- Inner skeleton of a robot's panning head; every part of the head hangs on it.
- Datum: pan axis x = 0, y = 0; front is −y; z from the top of the neck hub's flange.
- Hub: flange 70 mm across, spigot 36 mm, four M5 on a 28 mm radius at 45°.
- Head shell: four posts under z = 0, M4 at x = ±70, y = −100 and −55.
- Cheeks: posts end at x = ±92. M4 screws come from outside at (y, z) = (−120, 70), (−15, 40), (50, 150) and (−55, 145), and need threads here.
- Camera bracket: foot 84 mm wide, M4 at x = ±32, y = −127, from above.
- Room: the head's skin is rounded. At x = ±92 its inside reaches back to about y = 45 at z = 0, and y = 120 at z = 168.
- Load: a hand presses down with 170 N, 244 mm ahead of the axis.
- Cables rise through the hub. Only the light band's turns sideways, to +x, at y = −197, z = 38. 10 a year.

The hand decides the shape. At the hub flange's front edge it makes 170 × 209 = 35.5 Nm. A flat 3 mm plate, 184 wide, would see about 129 MPa there, before any holes.

The cheeks need a face at x = ±92 anyway, so I fold the plate up at both sides into a U. Even the 60 mm of side wall below its window brings the bending stress down to about 6 MPa. The floor close round the hub still bends locally, and that is the spot to test.

It is laser-cut from 5052 and bent twice. The sides rise to z = 168, just past the highest cheek screws, and slope to stay inside a rounded head. A large window in each side saves weight. The light band's cable needs no opening: it passes 57 mm ahead of the frame's front edge.

Pressed-in M4 nuts take the cheek and bracket screws, since 3 mm of aluminium is thin for threads that are opened for service.

The model, in FreeCAD:

```python
"""Head frame, drawn at its place in the robot: the brief's datum lies at x = 0, y = -235, z = 1250."""

import math
import FreeCAD as App
import Part
from FreeCAD import Vector

NECK_Y = -235
PLATE, SHEET = 3, 2  # aluminium sheet
HEAD_HUB_Z = (1206, 1250)
HEAD_FRAME_X = 92
HEAD_FRAME_OUTLINE = [(-375, 1240), (-200, 1240), (-200, 1275, 10), (-160, 1418, 12), (-325, 1418, 20), (-375, 1340, 20)]
FRONT, SIDE = App.Rotation(Vector(1, 0, 0), 90), App.Rotation(Vector(1, 1, 1), 120)  # seen from the front (normal -y) and from the left (normal +x)
UP = Vector(0, 0, 1)
LEFT = Vector(1, 0, 0)


def outline(corners):
    """The flat face inside corners (u, v) or (u, v, radius)."""
    points, arcs = [Vector(c[0], c[1], 0) for c in corners], []
    for k, corner in enumerate(corners):
        here = points[k]
        if len(corner) == 2:
            arcs.append((here,))
            continue
        back = (points[k - 1] - here).normalize()
        on = (points[(k + 1) % len(points)] - here).normalize()
        half = back.getAngle(on) / 2
        run = corner[2] / math.tan(half)
        middle = (back + on).normalize() * (corner[2] / math.sin(half) - corner[2])
        arcs.append((here + back * run, here + middle, here + on * run))
    edges = []
    for before, arc in zip(arcs[-1:] + arcs, arcs):
        edges.append(Part.LineSegment(before[-1], arc[0]).toShape())
        if len(arc) == 3:
            edges.append(Part.Arc(*arc).toShape())
    return Part.Face(Part.Wire(edges))


def prism(plane, corners, start, end):
    normal = plane.multVec(Vector(0, 0, 1))
    face = outline(corners)
    face.Placement = App.Placement(normal * start, plane)
    return face.extrude(normal * (end - start))


def along_x(corners, x0, x1):
    return prism(SIDE, corners, x0, x1)


def along_y(corners, y0, y1):
    return prism(FRONT, corners, -y1, -y0)


def bores(points, axis, d, reach=15):
    """Holes through a thin wall that lies near the points."""
    return [Part.makeCylinder(d / 2, 2 * reach, Vector(*p) - axis * reach, axis) for p in points]


def flipped(points):
    return [(-p[0], *p[1:]) for p in points]


def pairs(points):
    return [*points, *flipped(points)]


def round_of(radius, angles, centre=(0, 0, 0)):
    return [(centre[0] + radius * math.cos(math.radians(a)), centre[1] + radius * math.sin(math.radians(a)), centre[2]) for a in angles]


CLEAR = {3: 3.4, 4: 4.5, 5: 5.5, 6: 6.6, 8: 9}
CLINCH_HOLE = {4: 5.4, 5: 6.4, 6: 8.7}
CROSS = (45, 135, 225, 315)
HEAD_FLOOR = HEAD_HUB_Z[1] + PLATE
FLANGE_SCREWS = round_of(28, CROSS, (0, NECK_Y, HEAD_FLOOR))
SHELL_SCREWS = pairs([(70, y, HEAD_FLOOR) for y in (-335, -290)])
HEAD_BRACKET_SCREWS = pairs([(32, -362, HEAD_FLOOR + SHEET)])
CHEEK_SCREWS = [(138, y, z) for y, z in ((-355, 1320), (-250, 1290), (-185, 1400), (-290, 1395))]

x, low = HEAD_FRAME_X, HEAD_HUB_Z[1]
inner = x - PLATE
# The section of the bent sheet: inner bend radius PLATE, outer 2 * PLATE
section = [
    (-x, 1430), (-x, low, 2 * PLATE), (x, low, 2 * PLATE), (x, 1430),
    (inner, 1430), (inner, HEAD_FLOOR, PLATE), (-inner, HEAD_FLOOR, PLATE), (-inner, 1430),
]
frame = along_y(section, -400, -100)
frame = frame.common(along_x(HEAD_FRAME_OUTLINE, -100, 100))
frame = frame.cut(along_x([(-335, 1310, 12), (-215, 1310, 12), (-200, 1378, 12), (-315, 1378, 12)], -100, 100))
frame = frame.cut(bores([(0, NECK_Y, low)], UP, 36.3) + bores(FLANGE_SCREWS, UP, CLEAR[5]) + bores(SHELL_SCREWS, UP, CLEAR[4]) + bores(HEAD_BRACKET_SCREWS, UP, CLINCH_HOLE[4]))
frame = frame.cut(bores(pairs(CHEEK_SCREWS), LEFT, CLINCH_HOLE[4], 52))

result = frame
Part.show(result)
```
